In a vacuum pump's overflow, a heavy valve slides on a rod that hangs from the valve cover. The axis leans 45 degrees.

- Fixing: the cover's flat boss, 44 mm in diameter, with an M12 thread 19 mm deep. Distances count from this face.
- The valve runs on two dry PTFE-lined bushes of 20 mm bore. When shut, they lie at 40 to 60 and 80 to 100 mm; the valve lifts 32 mm toward the boss. A sprung PEEK block also rubs on the rod.
- The valve weighs 7.6 kg, with its centre of gravity at 72 mm when shut. Its side load is 7.6 × 9.81 × sin 45° = 53 N.
- When the cover is lifted off, the valve must stay on the rod. Whatever holds it must clear the shut valve, whose underside is at 107.4 mm.
- The rod must be tightened from its free end.
- Air, nitrogen and water vapour; no lubricant.
- 400 a year.

Dry bushes need a smooth track that does not rust in water vapour, so the rod is stainless. Grade 303 turns and threads easily. The running length is ground to 19.96 mm, which gives the 20 mm bushes 0.04 mm of play.

The rod is 128 mm long below its shoulder. A groove for a standard 20 mm circlip begins 111.7 mm down, so the clip sits about 4 mm below the shut valve and only carries it when the cover is off. Beyond the groove, two flats 17 mm apart take a spanner. The end tapers over 3 mm to lead the bushes on.

At the top, a 9.4 mm neck, 3.5 mm long, runs out the M12 thread, so that the shoulder seats flat on the boss. The neck is the weakest section. Even if it took all the bending alone, 53 N × 72 mm over its 81.5 mm³ is 47 N/mm², which is low for this steel.

The model, in build123d:

```python
"""Guide rod."""

from build123d import *

SLIP = 0.04
ROD_D = 20
ROD_L = 128
ROD_THREAD_L = 16
ROD_CLIP_Z = -113
ROD_GROOVE_D = 19
ROD_GROOVE_W = 1.3
ROD_RELIEF_D, ROD_RELIEF_L, ROD_FLATS, ROD_FLAT_L = 9.4, 3.5, 17, 10
UP = (Align.CENTER, Align.CENTER, Align.MIN)


def outline(points, plane=Plane.XY, r=0):
    """A closed outline on a plane, its corners rounded by r."""
    area = sum(a[0] * b[1] - a[1] * b[0] for a, b in zip(points, [*points[1:], points[0]]))
    with BuildSketch(plane) as sketch:
        Polygon(*(points if area > 0 else points[::-1]), align=None)
        if r:
            fillet(sketch.vertices(), r)
    return sketch.sketch


def section(points):
    """Half the section of a round piece, as (radius, z)."""
    return outline(points, Plane.XZ)


def annulus(outer, inner, z=0):
    with BuildSketch(Plane.XY.offset(z)) as sketch:
        Circle(outer / 2)
        Circle(inner / 2, mode=Mode.SUBTRACT)
    return sketch.sketch


r, neck = (ROD_D - SLIP) / 2, ROD_RELIEF_D / 2
with BuildPart() as rod:
    revolve(section([(0, -ROD_L), (r - 1, -ROD_L), (r, 3 - ROD_L), (r, 0), (neck, 0), (neck, ROD_RELIEF_L), (6, ROD_RELIEF_L), (6, ROD_THREAD_L - 1.2),
                     (4.8, ROD_THREAD_L), (0, ROD_THREAD_L)]), Axis.Z)
    with Locations(*((side * (ROD_FLATS + ROD_D) / 2, 0, -ROD_L) for side in (1, -1))):
        Box(ROD_D, ROD_D, ROD_FLAT_L, align=UP, mode=Mode.SUBTRACT)
    extrude(annulus(ROD_D + 1, ROD_GROOVE_D, ROD_CLIP_Z), ROD_GROOVE_W, mode=Mode.SUBTRACT)

result = rod.part
```
